Motors leave us with a ground shaft end and a fitted key, and both must reach the customer without a scratch. Design the cover for them.

Measured back from its tip, the shaft is 11 mm in diameter for 23 mm, where it meets a shoulder; the tip has a 0.5 mm chamfer. The key is 4 mm wide, runs from 3 to 19 mm behind the tip and stands 1.5 mm above the shaft. Round the shaft, the motor's flange stands 2.5 mm forward of the shoulder, with a 30 mm hole in it. A warning tag is wired round the outside of the cover.

It must stay on through transport and handling, then pull off by hand without tools and leave nothing behind. It is thrown away after one use, so it should cost next to nothing. 10,000 a year.

Staying on without a fastener and coming off by hand calls for a soft, stretchy cap. TPE does that and moulds in one shot over a core pin. The inside has no undercut, so the cap strips straight off.

The bore is 10.8 mm on an 11 mm shaft, which is enough stretch to grip. The sleeve is 13.8 mm outside, a 1.5 mm wall. The key would tear a plain round sleeve or prise it open, so the cap swells over it along one side, with 0.1 mm of play beside and above the key and a 3 mm blend into the sleeve.

The cap is 22.3 mm long and stops 3.5 mm short of the shoulder, which still covers the whole key. It leaves those 3.5 mm of ground shaft bare: 2.5 mm lie within the flange's hole, and the cap's mouth stands 1 mm off the flange's face, so only something thin or pointed can reach them. Its end is a dome 3.3 mm deep, with a wall of 1.2 mm all round, standing 1.6 mm clear of the shaft's tip, so a light knock head-on meets rubber and air before steel. The dome is this flat for the edge of the tip, where a tilted motor lands: at the same overall length, one 5.5 mm deep would thin the wall there to 0.6 mm, half of what it should be.

The model, in FreeCAD:

```python
"""Shaft protector. A soft domed cap that swells over the key; its mouth is at z = 0 and its dome points down.
KEY_AT, CAP_FROM, CAP_TO and RIDGE_TO count from the shaft's shoulder, minus toward its tip."""

import FreeCAD as App
import Part
from FreeCAD import Vector

NOSE_D, NOSE_L = 11, 23
KEY_W, KEY_L, KEY_DEPTH, KEYWAY_L = 4, 16, 2.5, 19  # DIN 6885 A, 4 x 4 x 16
KEY_AT = KEYWAY_L - NOSE_L - KEY_L
LEAD_IN = 0.5
CAP_D, CAP_FROM, CAP_TO, CAP_DOME, OVAL = 13.8, -3.5, -25.8, 3.3, 0.55  # OVAL: how full the dome is
RIDGE_D, RIDGE_AT, RIDGE_TO, RIDGE_DOME, RIDGE_BLEND = 7.6, 5.2, -23.6, 6, 3  # the swelling over the key
CAP_GRIP, CAP_WALL, CAP_PLAY = 0.1, 1.2, 0.1


def domed(d, length, dome):
    """A round that hangs from z = 0 and ends in an oval dome of that depth."""
    tip, rim = Vector(0, 0, -length), Vector(d / 2, 0, dome - length)
    sides = Part.makePolygon([tip, Vector(0, 0, 0), Vector(d / 2, 0, 0), rim])
    oval = Part.BezierCurve()
    oval.setPoles([rim, Vector(d / 2, 0, (1 - OVAL) * dome - length), Vector(OVAL * d / 2, 0, -length), tip])
    profile = Part.Face(Part.Wire(sides.Edges + [oval.toShape()]))
    return profile.revolve(Vector(0, 0, 0), Vector(0, 0, 1), 360)


def cap_room():
    """Grips the shaft's nose, clears the key, and follows the dome beyond the tip"""
    tip = CAP_FROM + NOSE_L - LEAD_IN
    nose = domed(NOSE_D - 2 * CAP_GRIP, CAP_FROM - CAP_TO - CAP_WALL, CAP_FROM - CAP_TO - CAP_WALL - tip)
    r = KEY_W / 2 + CAP_PLAY
    depth = CAP_FROM - KEY_AT + 3 * CAP_PLAY
    left, right = Vector(0, -r, r - depth), Vector(0, r, r - depth)
    sides = Part.makePolygon([left, Vector(0, -r, 0), Vector(0, r, 0), right])
    end = Part.Arc(right, Vector(0, 0, -depth), left).toShape()
    slot = Part.Face(Part.Wire(sides.Edges + [end]))
    slot = slot.extrude(Vector(NOSE_D / 2 - KEY_DEPTH + KEY_W + CAP_PLAY, 0, 0))
    return nose.fuse(slot).removeSplitter()


def cap_skin():
    sleeve, ridge = domed(CAP_D, CAP_FROM - CAP_TO, CAP_DOME), domed(RIDGE_D, CAP_FROM - RIDGE_TO, RIDGE_DOME)
    # Turn the seams away from the blend
    sleeve = sleeve.rotated(Vector(0, 0, 0), Vector(0, 0, 1), 180)
    ridge = ridge.rotated(Vector(0, 0, 0), Vector(0, 0, 1), 180).translated(Vector(RIDGE_AT, 0, 0))
    skin = sleeve.fuse(ridge).removeSplitter()
    # The ridge meets the sleeve between the ridge's axis and the sleeve's outermost point
    blend = [e for e in skin.Edges if e.CenterOfMass.z < -1 and RIDGE_AT < e.CenterOfMass.x < CAP_D / 2 + 0.01]
    return skin.makeFillet(RIDGE_BLEND, blend)


skin, room = cap_skin(), cap_room()
cap = skin.cut(room)

result = cap
Part.show(result)
```
